A toy robot's sword, at most 4 g and reaching at least 60 mm beyond the fist, is pushed into the hand and pulled out again by a child, and takes blows of about 0.5 N across its tip. The fist is 19.6 mm thick with a slit, springy 5.0 mm hole that is straight for 2.8 mm on each side of its middle and opens slightly towards both ends, with a 45° chamfer to 6.0 mm at each mouth; from the top face, a sprung barb stands 0.35 mm into the hole at a depth of 10.4 to 10.65 mm. No point may hurt a child, and 100,000 are needed a year.

Polypropylene suits a piece that is knocked about: it bends before it breaks and is light. The sword is moulded in one shot, parted in the plane of the blade.

The handle is 19.8 mm long, with ribs of 5.08 mm every 2.5 mm, so the fist grips it by 0.08 mm. The gap at 9.8 to 10.8 mm below the guard takes the barb. A 7 mm guard ring stops the push there. Cores between the ribs are 4.3 mm at the guard and fall to 3.6 mm. Even with the full moment at a 3.6 mm core, 0.5 N x 78 mm / 4.6 mm³ gives 8.5 MPa, against a yield of about 30.

The blade is a 1.3 mm web inside a rim 3 mm thick, with low ribs, which makes it stiff for little plastic. It reaches about 68 mm past the fist. Its points are rounded to 0.7 mm.

The model, in build123d:

```python
"""Sword."""

from math import dist, radians, tan
from build123d import *

BARB_ANGLE = 50
HANDLE, HANDLE_GRIP, HANDLE_PITCH, GUARD_D = 5, 0.08, 2.5, 7
HANDLE_CORES = [4.3, 4.1, 3.8, 3.6, 3.6, 3.6, 3.6, 3.6]  # behind each rib: thickest where the fist bends the handle most
BLADE, BLADE_RIM, RIM_W, SHAFT_D, SHAFT_ROOT, POINT_R = 1.3, 3, 1.3, 4.4, 5.2, 0.7


def both(half):
    """An outline from its half at +x."""
    return half + [(-x, y) for x, y in reversed(half) if x]


def prism(plane, outline, depth, taper=0):
    with BuildPart() as part:
        with BuildSketch(plane):
            Polygon(*outline, align=None)
        extrude(amount=depth, dir=plane.z_dir, taper=taper)
    return part.part


UP = (0, 0, 1)


def shape(outline):
    """A face from corners; a corner with four numbers is reached by an arc through the first two."""
    with BuildSketch() as sketch:
        with BuildLine():
            for a, b in zip(outline[-1:] + outline, outline):
                ThreePointArc(a[-2:], b[:2], b[2:]) if len(b) == 4 else Line(a[-2:], b)
        make_face()
    return sketch.sketch


def blade(outline, ribs=(), holes=(), rim=BLADE_RIM, rib_h=BLADE_RIM - 0.6):
    """One face of it, from the parting plane up."""
    face = shape(outline)
    with BuildPart() as part:
        with BuildSketch():
            # Every point is rounded off, for a child's hands
            add(face)
            offset(amount=-POINT_R)
            offset(amount=POINT_R)
        extrude(amount=rim / 2, dir=UP)
        with BuildSketch(Plane.XY.offset(BLADE / 2)):
            add(face)
            offset(amount=-RIM_W)
        extrude(amount=rim, dir=UP, mode=Mode.SUBTRACT)
        for points in ribs:
            with BuildSketch():
                SlotArc(Edge.make_three_point_arc(*points) if len(points) == 3 else Edge.make_line(*points), 1)
            extrude(amount=rib_h / 2, dir=UP)
        for hole in holes:
            add(prism(Plane.XY, hole, rim), mode=Mode.SUBTRACT)
    return part.part


def handle(shaft=2.5):
    """The ribbed grip, its guard ring and the shaft up to the blade."""
    r, flank, cores = (HANDLE + HANDLE_GRIP) / 2, 0.35, [d / 2 for d in HANDLE_CORES]
    # The neck has the socket's full size from the guard to the first rib, and a radius at each end of the guard
    profile = [(0, shaft), (SHAFT_D / 2 if shaft > 10 else SHAFT_ROOT / 2, shaft), (SHAFT_ROOT / 2, 1.5), (GUARD_D / 2, 1.4), (GUARD_D / 2, 0), (r, 0)]
    for k, core in enumerate(cores):
        y = -k * HANDLE_PITCH
        if k:
            profile += [(cores[k - 1], y - 0.8), (r - flank, y - 0.9), (r, y - 0.9 - flank / tan(radians(BARB_ANGLE)))]
        profile += [(r, y - 1.8), (r - flank, y - 2.2), (core, y - 2.3)]
    with BuildPart() as part:
        with BuildSketch() as section:
            Polygon(*profile, (0, profile[-1][1]), align=None)
            fillet([corner for corner in section.vertices() if min(dist((corner.X, corner.Y), root) for root in (profile[2], profile[5])) < 0.01], 0.5)
        revolve(axis=Axis.Y)
        if shaft > 10:
            with BuildSketch(Plane.XY.offset(1.1)):
                with Locations((0, shaft / 2)):
                    SlotOverall(shaft - 7, 1.4, rotation=90)
            add([groove := extrude(amount=2, mode=Mode.PRIVATE), groove.mirror(Plane.XY)], mode=Mode.SUBTRACT)
    return part.part


def mirrored(half):
    """A closed outline with arcs from its half at +x, which starts and ends on the axis."""
    back = [((-b[0], b[1]) if len(b) == 4 else ()) + (-a[-2], a[-1]) for a, b in zip(half, half[1:])]
    return half[1:] + back[::-1]


half = [(0, 70), (4.5, 59.5, 10.8, 51), (5.9, 42, 5.2, 33), (6.4, 31.3), (4.4, 28.8), (4.4, 24.5, 5.5, 20.3), (7, 18.3), (5.3, 14.2, 8.3, 10), (15.5, 10.3), (21, 19.3), (24.5, 14.3), (20.8, 1.3), (16.5, 1.3), (15, 2.7), (0, 2.7)]
ribs = [[(0, 66), (0, 11)]] + [[(side * a, b), (side * c, d)] for side in (-1, 1) for a, b, c, d in ((0, 52.5, 9.5, 51), (0, 32.5, 5.3, 31.3), (0, 20.5, 5.8, 18.3), (3, 6.3, 14, 6.3))]
with BuildPart() as part:
    add(blade(mirrored(half), ribs))
    add(blade(both([(0, 12.5), (4, 6.3), (2.3, 2)]), rim=BLADE_RIM + 0.8))
    mirror(about=Plane.XY)
    add(handle(3.2))

result = part.part
```
